While a patient learns to walk in a powered leg brace, the therapist guides the leg by hand at the knee. Design what the hand holds, on the outside of the knee drive.

Measured from the knee's axis:
- Two flat round feet, 12 mm across and tapped M4, stand in one plane on the drive's lid, 5.5 mm proud of it. Their threads go right through: a screw may reach 8.5 mm in, for the drive's links run close behind. One is 63 mm forward and 150 mm up, the other 42 mm forward and 14 mm down.
- The drive's front face is 87.5 mm forward, from 52 mm up. Around the knee is a round guard of 55 mm radius.
- Fingers need at least 35 mm between the grip and that guard.
- Nothing may stand more than 20 mm outside the feet, screw heads included.
- The therapist pulls with up to 200 N.
- Bare hands, wiped with disinfectant. 200 a year, the same for left and right.

One bent rod does the whole job: it starts on the upper foot, bows forward round the knee and comes back to the lower foot. I take 12 mm aluminium 6061, as wide as the feet and thick enough to hold without cutting into the hand. It is bent in one plane, so the piece turned over fits the other leg.

Level with the axis and just above it, the bow runs 103 to 107 mm ahead, which leaves 42 mm or more between rod and guard for fingers. At least 35 mm remain over some 55 mm of rod, room for three fingers. Higher up, the drive's front is less than 15 mm behind the rod, and lower down the rod closes in on the guard, so the hand holds it level with the axis. Its bends have radii of 130, 44 and 26 mm; the large one lets the rod leave the drive's front gently. The tightest stretches the rod's outside by 6 / 26 = 23%, more than hard 6061-T6 stands, so the rod is bent annealed and then hardened to T6.

The feet are 165 mm apart. A forward pull of 200 N at the middle gives at most 200 × 165 / 4 = 8.3 N m, or 49 MPa in a 12 mm rod, far below the 240 MPa at which 6061-T6 yields. A sideways pull is worse: the bow stands up to 61 mm ahead of the line between the screws, which makes 200 × 61 = 12.2 N m. Even if one end took it all, the drilled section, with a modulus of about 72 mm³ between its flats, would see 170 MPa. Shared by two feet of 6 mm radius, it pulls each screw with about 1 kN; an M4 screw of class 8.8 bears 5 kN. A 4.5 mm hole 8 mm from each end takes an M4 screw. A plain round rod touches the flat feet and the flat screw heads only along a line, and the heads' rims stand 1.4 mm off it. So both faces of each end have a flat 1.4 mm deep over the last 15 mm, alike so that the piece still turns over. That leaves 9.2 mm under the head, for a screw 16 mm long, which reaches 6.8 mm into the foot. Anodising keeps the surface hard and easy to wipe.

CAD program (CadQuery, mm):

```python
"""Leg handle."""

import math
import cadquery as cq

CLEARANCE = {3: 3.4, 4: 4.5, 5: 5.5, 6: 6.6, 8: 9}
HANDLE_D, HANDLE_END = 12, 8  # its screws stand this far from its ends
HANDLE_FLAT = (1.4, 15)  # depth and length of the flats on both faces of each end, for the feet and the screws' heads
HANDLE = [(-58, 156), (-111, 84, 130), (-105, -8, 44), (-69, -33, 26), (-35, -9)]


def corner(before, here, after):
    """Where a corner's round starts, its middle and where it ends."""
    p, radius = cq.Vector(here[:2]), here[2]
    into = (p - cq.Vector(before[:2])).normalized()
    onward = (cq.Vector(after[:2]) - p).normalized()
    reach = radius * math.tan(into.getAngle(onward) / 2)
    middle = p + (onward - into).normalized() * (math.hypot(radius, reach) - radius)
    return [(v.x, v.y) for v in (p - into * reach, middle, p + onward * reach)]


def make_leg_handle():
    """The bow outside the knee drive, lying in XY. The origin is on the knee's axis, -x is forward and y is up. On the left leg the feet's plane is z = -4.6."""
    path = cq.Workplane("XY").moveTo(*HANDLE[0])
    for k in range(1, len(HANDLE) - 1):
        start, middle, end = corner(*HANDLE[k - 1:k + 2])
        path = path.lineTo(*start).threePointArc(middle, end)
    path = path.lineTo(*HANDLE[-1])

    first, second = cq.Vector(HANDLE[0]), cq.Vector(HANDLE[1][:2])
    section = cq.Plane(origin=first, xDir=(0, 0, 1), normal=second - first)
    handle = cq.Workplane(section).circle(HANDLE_D / 2).sweep(path)

    (deep, long), r = HANDLE_FLAT, HANDLE_D / 2
    for end, next_ in (HANDLE[:2], HANDLE[:-3:-1]):
        end, next_ = cq.Vector(end[:2]), cq.Vector(next_[:2])
        plane = cq.Plane(origin=end, xDir=next_ - end, normal=(0, 0, 1))
        flat = (
            cq.Workplane(plane)
            .workplane(offset=r - deep)
            .moveTo((long - 1) / 2, 0)
            .rect(long + 1, HANDLE_D)
            .extrude(HANDLE_D)
        )
        hole = (
            cq.Workplane(plane)
            .moveTo(HANDLE_END, 0)
            .circle(CLEARANCE[4] / 2)
            .extrude(HANDLE_D, both=True)
        )
        handle = handle.cut(flat).cut(flat.mirror("XY")).cut(hole)
    return handle


result = make_leg_handle()
```
